We need the top plate of a small upright screw lift. It steadies the screw's free end, and some customers hang the whole unit from it. Measure from the screw axis and the plate's inner face (x = 0); the base is at +y.

- Base end: three M4 threads at y 35, z 0 and ±16.5; two 3 mm dowels at y 35.5, z ±7, standing out 4.5.
- Tie rod, 7 mm, tapped M4, at y −25, ending at x = 2.
- Bearing 15 × 5 at x 1 to 6, free to slide; the screw's tail ends at x = 9.5.
- Four M3 screws of the ball nut, on a 21 circle at 60, 120, 240 and 300° from +y, are tightened from outside with a driver 3 mm thick.
- Customer's flat plate: four M4 on a 36 square, 4 mm dowels at z ±18.
- Side covers 59 apart: M2.5 at x 5, y −24.5 and 34.5.
- Jam load: 792 N along the screw, 64.75 mm off axis toward −y.
- 300 a year.

The outer face bolts to a flat plate, so nothing may stand beyond it. Ten millimetres of 6061-T6 does that: the screw's tail stops 0.5 short of the face and the M4 heads sink 4.5.

In a jam the two hanging screws nearer the load see 792 × 64.75 / (2 × 36) = 712 N from tipping plus 198 N direct, about 910 N each. I give them 6.5 mm of M4 thread. Drilled to 7.9, the holes stay blind.

The bearing bore runs straight through at 15 mm with no shoulder, which lets the bearing slide as the screw warms. Four 3.5 mm holes pass the driver to the nut and leave 1.25 mm of wall to the bore. The bore, the rod's 2 mm socket and the base dowels' hole and slot are milled from the inner face in one set-up, because together they place the screw parallel to the guide. Anodised, fits masked.

The model, in build123d:

```python
"""Far end plate. Origin: on the screw axis, in the inner face."""

import math
from build123d import *

PX = (1, 0, 0)
NX = (-1, 0, 0)
BOTH = (1, -1)
PITCH = {2.5: 0.45, 3: 0.5, 4: 0.7}
CORE = {2.5: 2.05, 3: 2.5, 4: 3.3}
CLEAR = {2.5: 2.9, 3: 3.4, 4: 4.5}
CBORE = {2.5: 5, 3: 6, 4: 7.5}
RUN_OUT = 2  # pitches of drilled hole under a blind thread
LEAD_IN = 0.3
REAM_STOCK, REAM_RUN_OUT = 0.2, 0.6  # a blind reamed hole is drilled this much smaller and deeper
DOWEL_D = 3
DOWEL_DEPTH = 5.5
DOWEL_SLOT = 1


def circle_of(diameter, angles):
    return [(diameter / 2 * math.cos(math.radians(a)), diameter / 2 * math.sin(math.radians(a))) for a in angles]


def corners(a, b, centre=0):
    return [(centre + i * a / 2, j * b / 2) for i, j in ((1, 1), (-1, 1), (-1, -1), (1, -1))]


FRAME_W = 59
FRAME_TOP = -31
FRAME_BOTTOM = 40
FAR_T = 10
BASE_MID = 35
END_SCREWS = [(BASE_MID, z) for z in (-16.5, 0, 16.5)]
NEAR_DOWELS, FAR_DOWELS = ([(BASE_MID + 0.5, side * pitch / 2) for side in (-1, 1)] for pitch in (16, 14))  # unlike, so the base fits one way round
FAR_CBORE = 4.5
TIE_D, TIE_Y = 7, -25
TIE_SEAT = 2
TIE_CLEAR = 4.3
MOUNT_THREAD, MOUNT_PIN_D, MOUNT_PIN_DEPTH = 6.5, 4, 6
FACE_PITCH = 36  # on a flat plate, by the far end plate's outer face, beyond which nothing stands
FACE_HOLES, FACE_PINS = corners(FACE_PITCH, FACE_PITCH), [(0, side * FACE_PITCH / 2) for side in BOTH]
COVER_INSET, COVER_SCREW_Y = 5, (-24.5, 34.5)
COVER_THREAD = 5.5
NUT_SCREWS = circle_of(21, (60, 120, 240, 300))
NUT_ACCESS_D = 3.5  # a hex driver reaches the nut's screws through the far plate
BEARING_D = 15


def drill_depth(d, thread, run_out=RUN_OUT):
    return thread + run_out * PITCH[d]


def on_x(x, spots):
    return [(x, y, z) for y, z in spots]


def facing(points, way):
    """Places whose z axis points along way."""
    return [Location(Plane(point, z_dir=way)) for point in points]


def tapped_holes(points, way, d, thread, run_out=RUN_OUT):
    with Locations(*facing(points, way)):
        Hole(d / 2, thread)
        Hole(CORE[d] / 2, drill_depth(d, thread, run_out))


def screw_holes(points, way, d, cbore):
    with Locations(*facing(points, way)):
        CounterBoreHole(CLEAR[d] / 2, CBORE[d] / 2, cbore)


def seats(points, way, d, depth):
    """Reamed or bored holes with a lead-in."""
    with Locations(*facing(points, way)):
        Hole(d / 2, depth)
        Cone(d / 2, d / 2 + LEAD_IN, LEAD_IN, align=(Align.CENTER, Align.CENTER, Align.MAX), mode=Mode.SUBTRACT)


def pin_holes(points, way, d=DOWEL_D, depth=DOWEL_DEPTH):
    seats(points, way, d, depth)
    with Locations(*facing(points, way)):
        Hole((d - REAM_STOCK) / 2, depth + REAM_RUN_OUT)


def hole_and_slot(points, way):
    """Takes a pair of dowels: the slot points at the hole."""
    hole, slot = map(Vector, points)
    pin_holes([hole], way)
    with BuildSketch(Plane(slot, x_dir=slot - hole, z_dir=way)) as mouth:
        SlotCenterToCenter(DOWEL_SLOT, DOWEL_D + 2 * LEAD_IN)
    with BuildSketch(Plane(slot, x_dir=slot - hole, z_dir=way).offset(-LEAD_IN)) as throat:
        SlotCenterToCenter(DOWEL_SLOT, DOWEL_D)
    loft([mouth.sketch, throat.sketch], ruled=True, mode=Mode.SUBTRACT)
    extrude(throat.sketch, LEAD_IN - DOWEL_DEPTH, mode=Mode.SUBTRACT)


def cover_threads(x, side):
    return [(x, y, side * FRAME_W / 2) for y in COVER_SCREW_Y]


def tie_seat(inner, outer, way, cbore):
    """The tie rod's socket in a plate's inner face, which looks along way, and its screw's hole from the outer face."""
    seats([(inner, TIE_Y, 0)], way, TIE_D, TIE_SEAT)
    with Locations(*facing([(outer, TIE_Y, 0)], -Vector(way))):
        CounterBoreHole(TIE_CLEAR / 2, CBORE[4] / 2, cbore)


def plate_outline():
    with BuildSketch(Plane.YZ) as outline, Locations(((FRAME_TOP + FRAME_BOTTOM) / 2, 0)):
        Rectangle(FRAME_BOTTOM - FRAME_TOP, FRAME_W)
    return outline.sketch


with BuildPart() as plate:
    extrude(plate_outline(), FAR_T)
    seats([(0, 0, 0)], NX, BEARING_D, FAR_T)
    with Locations(*facing(on_x(0, NUT_SCREWS), NX)):
        Hole(NUT_ACCESS_D / 2)
    screw_holes(on_x(FAR_T, END_SCREWS), PX, 4, FAR_CBORE)
    tie_seat(0, FAR_T, NX, FAR_CBORE)
    hole_and_slot(on_x(0, FAR_DOWELS), NX)
    tapped_holes(on_x(FAR_T, FACE_HOLES), PX, 4, MOUNT_THREAD)
    pin_holes(on_x(FAR_T, FACE_PINS), PX, MOUNT_PIN_D, MOUNT_PIN_DEPTH)
    for side in BOTH:
        tapped_holes(cover_threads(FAR_T - COVER_INSET, side), (0, 0, side), 2.5, COVER_THREAD)

result = plate.part
```
